In a patrol robot, a magnetic sensor reads the angle of the steering crank from below, and this part holds it on the crank's vertical axis. The magnet's face is 203.5 mm above the ground and needs a gap of 1.5 mm to the sensor, which is 20 mm tall and has a 20 × 40 mm flange, long side across the robot, with M4 screws 15 mm to each side of the axis; the only support is the 2 mm thick front wall of a welded steel tub, 65 mm behind the axis, which the steering reducer's shelf braces 230 mm above the ground. Rod ends sweep past in front, 66 mm from the axis, a frame tube that braces the same wall lies below at 130 mm, a fitter's hand may press with 50 N, spray reaches the place, and the yearly number is 150.

The gap is only 1.5 mm, so stiffness matters more than strength. The sensor's height and the gap put the seat 182 mm above the ground.

I use a flat cantilever of 6 mm steel plate, 44 mm wide, welded to the tub by its rear edge. A 50 N push at the axis bends the plate by 50 × 65³ / (3 × 210,000 × 792) = 0.03 mm. The tub's 2 mm wall gives more. Take only a strip of it as wide as the plate, hinged at the frame tube and at the reducer's shelf, 100 mm apart: its second moment is 44 × 2³ / 12 = 29.3 mm⁴, and it turns by 50 × 65 × 100 / (12 × 210,000 × 29.3) = 0.0044 rad, or 0.29 mm at the axis. Together that is about 0.3 mm, a fifth of the gap. Six millimetres also hold enough M4 thread, so no nuts are needed underneath.

The plate runs 16 mm past the axis. That supports the whole flange and stays well behind the sweeping rod ends. Its two front corners have a 6 mm radius.

The outline is laser-cut from S235, which welds to the tub, and the two holes are tapped. There is no bend, so the seat stays as flat as the plate. The weld can still tilt it: one degree moves the seat by 65 × tan 1° = 1.1 mm at the axis, most of the gap. So after welding the seat's height is measured at the axis, 48 mm below the underside of the reducer's shelf, and the plate is bent true before the sensor goes on. Against the spray it is painted with the frame, with the threads plugged.

The model, in build123d:

```python
"""Sensor shelf. The origin lies on the crank's axis at the plate's underside, 176 mm above the ground; x points forward."""

from build123d import *

UP, DOWN, FORE, AFT, LEFT, RIGHT = (Vector(v) for v in ((0, 0, 1), (0, 0, -1), (1, 0, 0), (-1, 0, 0), (0, 1, 0), (0, -1, 0)))
TUBE = 30
POST_X = 125
TUB_HALF = POST_X - TUBE / 2
CRANK_X = 175
SHELF_T = 6


def at(point, axis=UP, across=None):
    """A place whose z lies along axis."""
    return Location(Plane(origin=point, x_dir=across, z_dir=axis))


def spots(points, z=0, axis=UP):
    return [at((x, y, z), axis) for x, y in points]


def drill(places, d, depth):
    with Locations(*places):
        Cylinder(d / 2, depth, align=(Align.CENTER, Align.CENTER, Align.MAX), mode=Mode.SUBTRACT)


def face_of(corners, radius=0):
    """A polygon whose corners (x, y) or (x, y, r) are rounded."""
    area = sum(a[0] * b[1] - a[1] * b[0] for a, b in zip(corners, corners[1:] + corners[:1]))
    with BuildSketch() as sketch:
        Polygon(*[c[:2] for c in (corners if area > 0 else corners[::-1])], align=None)
        for x, y, *own in corners:
            if r := own[0] if own else radius:
                fillet(sketch.vertices().sort_by_distance((x, y, 0))[0], r)
    return sketch.sketch


def prism(sketch, length, plane=Plane.XY, mode=Mode.ADD):
    extrude(plane * sketch, length, dir=plane.z_dir, mode=mode)


with BuildPart() as shelf:
    prism(face_of([(TUB_HALF - CRANK_X, -22, 0), (16, -22, 6), (16, 22, 6), (TUB_HALF - CRANK_X, 22, 0)]), SHELF_T)
    drill(spots([(0, -15), (0, 15)], SHELF_T), 4, SHELF_T)

result = shelf.part
```
